On the moving handle of a rivet tool, a painted steel channel 17 mm wide, its back corners rounded to 6.25 mm, needs a comfortable cover that also gives a wire latch something to hold behind. The covered length is 120 mm, over which the channel's depth falls from 13.7 to 9 mm; 0.5 mm barbs stand on its open edge 70, 85 and 100 mm down from the top. The latch is a 1.6 mm wire loop, 23.9 mm wide inside, whose cross bar lies 115.5 mm down with its centre 4.2 mm behind the channel's back; it is pulled with about 6 N and must come off over the lower end by thumb once slack. The hand presses with up to 390 N, and 50,000 covers are needed a year.

The cover is moulded in TPE over one tapered core. Its room is slightly smaller than the channel, so it pushes on tight and the barbs keep it from creeping off.

The latch's loop sets the width: 22 mm leaves about 1 mm on each side and gives walls of 2.6 mm beside the channel at the top. The back bulges gently to 4.9 mm at mid-length for the palm, then falls to 3.3 mm where the bar lies.

Just below that, a bead of 4 mm radius stands 1.6 mm higher. It holds the taut bar, and its round shape lets a slack one slide down over the end. The outer edges are rounded to 3.5 mm, and the front and back have 1.5 degrees of draft from the middle plane, where the mould parts.

The part in CadQuery (millimetres):

```python
"""Lever grip."""

import math

import cadquery as cq

DRAFT = 1.5
LEVER_W = 17
TAIL_L = 120
GRIP_R = 3.5
LEVER_GRIP_W = LEVER_W + 5
LEVER_GRIP_BACK, LEVER_GRIP_INNER = [(3.4, 0), (4.9, -62), (3.3, -117)], [(-12.5, -124), (-13.4, -62), (-16.5, 0)]
BEAD, BEAD_R = (0.9, -120), 4  # the latch lies behind it
LEVER_ROOM = (1, -13.75, -0.2, LEVER_W - 0.2, 0.3, 6.2), (-TAIL_L, -9, -0.7, LEVER_W - 0.9, 0.3, 6)


def drafted(outline, width):
    """An outline of the middle plane, drafted to both sides."""
    inset = width / 2 * math.tan(math.radians(DRAFT))
    middle = outline.val()
    side = middle.offset2D(-inset, "intersection")[0].moved(cq.Location(cq.Vector(0, -width / 2, 0)))
    half = cq.Solid.makeLoft([middle, side], True)
    return cq.Workplane(obj=half).mirror("XZ", union=True)


def core(*sections):
    """A tapered room through sections (z, front x, rear x, width, front radius, rear radius)."""
    sketches = [
        cq.Sketch()
        .push([((front + rear) / 2, 0)])
        .rect(rear - front, width)
        .reset()
        .vertices("<X")
        .fillet(front_r)
        .reset()
        .vertices(">X")
        .fillet(rear_r)
        .reset()
        .moved(cq.Location(cq.Vector(0, 0, z)))
        for z, front, rear, width, front_r, rear_r in sections
    ]
    return cq.Workplane("XY").placeSketch(*sketches).loft(ruled=True)


def arc_circle(points):
    """Centre and radius of the arc through three points."""
    arc = cq.Edge.makeThreePointArc(*[cq.Vector(*p) for p in points])
    return arc.arcCenter(), arc.radius()


def lever_grip_outside():
    back, back_r = arc_circle(LEVER_GRIP_BACK)
    inner, inner_r = arc_circle(LEVER_GRIP_INNER)
    bead = cq.Vector(*BEAD)
    bottom = BEAD[1] - BEAD_R

    # the hollow between the back and the bead, radius 1
    neck_r = 1
    reach = (bead - back).Length
    u = (bead - back).normalized()
    along = ((back_r + neck_r) ** 2 - (BEAD_R + neck_r) ** 2 + reach**2) / (2 * reach)
    across = math.sqrt((back_r + neck_r) ** 2 - along**2)
    neck = back + u * along + cq.Vector(-u.y, u.x) * across
    neck_start = back + (neck - back).normalized() * back_r
    neck_end = bead + (neck - bead).normalized() * BEAD_R

    # the rounded lower corner of the inner side
    corner_z = bottom + BEAD_R
    corner_x = inner.x + math.sqrt((inner_r + BEAD_R) ** 2 - (corner_z - inner.y) ** 2)
    corner = cq.Vector(corner_x, corner_z)
    corner_end = inner + (corner - inner).normalized() * inner_r

    outline = (
        cq.Workplane("XZ")
        .moveTo(*LEVER_GRIP_BACK[0])
        .threePointArc(LEVER_GRIP_BACK[1], (neck_start.x, neck_start.y))
        .tangentArcPoint((neck_end.x, neck_end.y), relative=False)
        .threePointArc((BEAD[0] + BEAD_R, BEAD[1]), (BEAD[0], bottom))
        .lineTo(corner_x, bottom)
        .tangentArcPoint((corner_end.x, corner_end.y), relative=False)
        .threePointArc(LEVER_GRIP_INNER[1], LEVER_GRIP_INNER[2])
        .close()
    )
    sleeve = drafted(outline, LEVER_GRIP_W)
    # the edges round the two flat sides, except at the open end
    return sleeve.faces("|Y").edges().filter(lambda e: e.Center().z < -1).fillet(GRIP_R)


outside, room = lever_grip_outside(), core(*LEVER_ROOM)

result = outside.cut(room)
```
